- Holds one crossed roller bearing, 20 x 36 x 8 mm with a split outer ring, to the arm of a rotary positioner, and centres it there.
- Datum: the arm's face, z toward the work.
- Arm: recess 41 mm across and 2 mm deep; the outer ring stands on its floor. Eight M3 screws come through the arm on a 47 mm circle and reach 5 mm past its face.
- Inner ring: 27.2 mm across outside; it turns and must not be touched.
- Spindle: a 24 mm neck passes through, and a 55 mm flange turns from z 11 upward. Dirt must be kept out between them.
- Load: 2 N m of tilt; the split ring must be clamped without play.
- The ring may be 0.1 mm under width, and the two depths 0.04 mm out together.
- 100 a year.

The split ring has to be squeezed every time, whatever the tolerances do. So the cartridge bears on the ring alone: a lip, 31 mm inside, presses on it at z 6, clear of the inner ring. The shoulder stays 0.2 mm off the arm. With the ring 0.1 under width and the depths 0.04 out, 0.06 mm is still open.

Eight M3 at 0.4 N m give about 8 x 670 N = 5.4 kN of clamping.

I turn it from 6061. The 36 H7 seat, lip, spigot and shoulder are cut in one chucking, so the seat runs true to the spigot. The spigot has 0.02 mm of play in the recess.

The outside is 55 mm, like the flange. The height ends at z 10.5, so a 0.5 mm gap under the flange acts as the dirt seal. Threads are 6.5 mm deep and blind, which keeps the outer face closed.

The model, in CadQuery:

```python
"""Bearing cartridge. Its seat is 36 H7. The spigot centres it, and it stands on the bearing's outer ring alone."""

import math
import cadquery as cq

PITCH = {2.5: 0.45, 3: 0.5, 4: 0.7, 5: 0.8, 6: 1.0}
TAP_DRILL = {2.5: 2.05, 3: 2.5, 4: 3.3, 5: 4.2, 6: 5.0}
EDGE = 0.5
BEARING_OD = 36
BEARING_W = 8
BOSS_D, CARTRIDGE_H = 55, 10.5
SPIGOT_D, SPIGOT_PLAY, RECESS_DEPTH, SEAT_LEAD = 41, 0.02, 2, 0.3
LIP_D = 31  # the cartridge's lip presses the split outer ring against the recess' floor, with all the 5.4 kN of its eight screws (0.4 N m each)
SHOULDER_GAP = 0.2  # the cartridge never bottoms on the arm: a ring 0.1 under size, and 0.04 off the two depths, still leave 0.06 here and under the spigot
END_GAP = 0.2
BEARING_Z, SHOULDER_Z = -RECESS_DEPTH, BEARING_W - RECESS_DEPTH
polar = lambda d, count, start=0: [(d / 2 * math.cos(a), d / 2 * math.sin(a)) for a in (math.radians(start + 360 * k / count) for k in range(count))]
CARTRIDGE_SCREWS = polar(47, 8, 22.5)
CARTRIDGE_THREAD_L = 6.5
TAIL_Z = BEARING_Z + END_GAP


def underside(z):
    """A face that looks down; its y runs the other way."""
    return cq.Workplane(cq.Plane((0, 0, z), (1, 0, 0), (0, 0, -1)))


def tapped(body, face, points, size, depth):
    return (
        body.copyWorkplane(face)
        .pushPoints(points)
        .cboreHole(TAP_DRILL[size], size, depth, depth + 3 * PITCH[size])
    )


def half_section(points):
    """The half section of a turned piece, from (diameter, z)."""
    return cq.Workplane("XZ").polyline([(d / 2, z) for d, z in points]).close()


SPIGOT = SPIGOT_D - SPIGOT_PLAY
CARTRIDGE_OUTSIDE = [(SPIGOT - 2 * SEAT_LEAD, TAIL_Z), (SPIGOT, TAIL_Z + SEAT_LEAD), (SPIGOT, SHOULDER_GAP), (BOSS_D - 2 * EDGE, SHOULDER_GAP), (BOSS_D, SHOULDER_GAP + EDGE),
                     (BOSS_D, CARTRIDGE_H - EDGE), (BOSS_D - 2 * EDGE, CARTRIDGE_H)]
CARTRIDGE_INSIDE = [(BEARING_OD + 2 * SEAT_LEAD, TAIL_Z), (BEARING_OD, TAIL_Z + SEAT_LEAD), (BEARING_OD, SHOULDER_Z), (LIP_D, SHOULDER_Z), (LIP_D, CARTRIDGE_H)]

cartridge = half_section(CARTRIDGE_OUTSIDE + CARTRIDGE_INSIDE[::-1]).revolve(360, (0, 0, 0), (0, 1, 0))
cartridge = tapped(cartridge, underside(SHOULDER_GAP), CARTRIDGE_SCREWS, 3, CARTRIDGE_THREAD_L)

result = cartridge
```
